One side of a robot's spring can rocks on this pivot, which is fitted from outside through a fixed bracket once the can hangs in place. Take the bracket's outer face as zero: its bore is 64 mm and 33.5 deep, with six M8 threads on a 104 circle round it, and the can's side begins 37 mm in, where a blind socket, 23.5 deep, holds a needle bearing 22 wide, flush with the can's side and sealed only at that end, with a loose inner ring of 40 bore and 48 outside. The pivot carries 9 kN across its axis while the can rocks through a small angle and floats 1 mm sideways each way; grease must reach the needles from outside in a dusty plant, and 300 are needed yearly.

The socket is blind, so nothing can back the inner ring there. The ring is pressed onto the trunnion on the bench, and both go in together. That settles the steps: a 40 mm journal with 0.014 mm of interference, then a shoulder of 45 mm, less than the ring's 48, so that the seal and needles pass.

The journal is 21 mm long, 1 less than the ring, so a flat ram can seat it. The 63.96 mm seat fills the bracket's bore and guides the ring into the needles. It ends 36 mm in, 1 short of the can, for the float.

A 126 mm flange, 10 thick, takes the six screws. An 8 mm drilling from the tip meets an M6 thread for a nipple in the head.

At the shoulder the bending stress is 9,000 × 11 / 6,280 = 16 MPa. The part is turned from 42CrMo4 and ground on its fits.

The part in CadQuery (millimetres):

```python
"""Trunnion."""

import math
import cadquery as cq

PILOT = 0.04
SNUG = 0.014
CLEARANCE = {3: 3.4, 4: 4.5, 5: 5.5, 6: 6.6, 8: 9, 10: 11, 12: 13.5, 16: 17.5, 20: 22}
MILL_POINT = 140
TRUNNION_BEARING = (40, 62, 22)  # bore, outside, width
CAN_FLOAT = 1
CAN_PAD = 160
BRACKET_OUT = 197
TRUNNION_SEAT = 64
TRUNNION_FLANGE = 126
TRUNNION_PCD = 104

TRUNNION_TIP, TRUNNION_TOP = CAN_PAD + 1 - BRACKET_OUT - TRUNNION_BEARING[2], 16

shoulder = CAN_PAD - BRACKET_OUT
r = (TRUNNION_BEARING[0] + SNUG) / 2
seat = (TRUNNION_SEAT - PILOT) / 2
flange = TRUNNION_FLANGE / 2

# Journal, seat and flange, turned in one piece with their chamfers
profile = [
    (0, TRUNNION_TIP),
    (r - 1, TRUNNION_TIP),
    (r, TRUNNION_TIP + 1),
    (r, shoulder),
    (r + 2.5, shoulder),
    (r + 3.5, shoulder + CAN_FLOAT),
    (seat - 1, shoulder + CAN_FLOAT),
    (seat, shoulder + CAN_FLOAT + 1),
    (seat, 0),
    (flange - 0.5, 0),
    (flange, 0.5),
    (flange, 10 - 1.5),
    (flange - 1.5, 10),
    (32, 10),
    (30, TRUNNION_TOP),
    (0, TRUNNION_TOP),
]
piece = cq.Workplane("XZ").polyline(profile).close().revolve(360, (0, 0), (0, 1))

# Bolt holes through the flange
bolt_holes = (
    cq.Workplane("XY", origin=(0, 0, -1))
    .polarArray(TRUNNION_PCD / 2, 30, 360, 6)
    .circle(CLEARANCE[8] / 2)
    .extrude(12)
)

# Grease way: 8 mm drilling from the tip, meeting an M6 thread from the top
drill_end = TRUNNION_TOP - 12
point = 1 / math.tan(math.radians(MILL_POINT / 2))
grease_way = (
    cq.Workplane("XZ")
    .polyline([
        (0, TRUNNION_TIP - 1),
        (4, TRUNNION_TIP - 1),
        (4, drill_end),
        (3, drill_end + point),
        (3, TRUNNION_TOP + 1),
        (0, TRUNNION_TOP + 1),
    ])
    .close()
    .revolve(360, (0, 0), (0, 1))
)

result = piece.cut(bolt_holes).cut(grease_way)
```
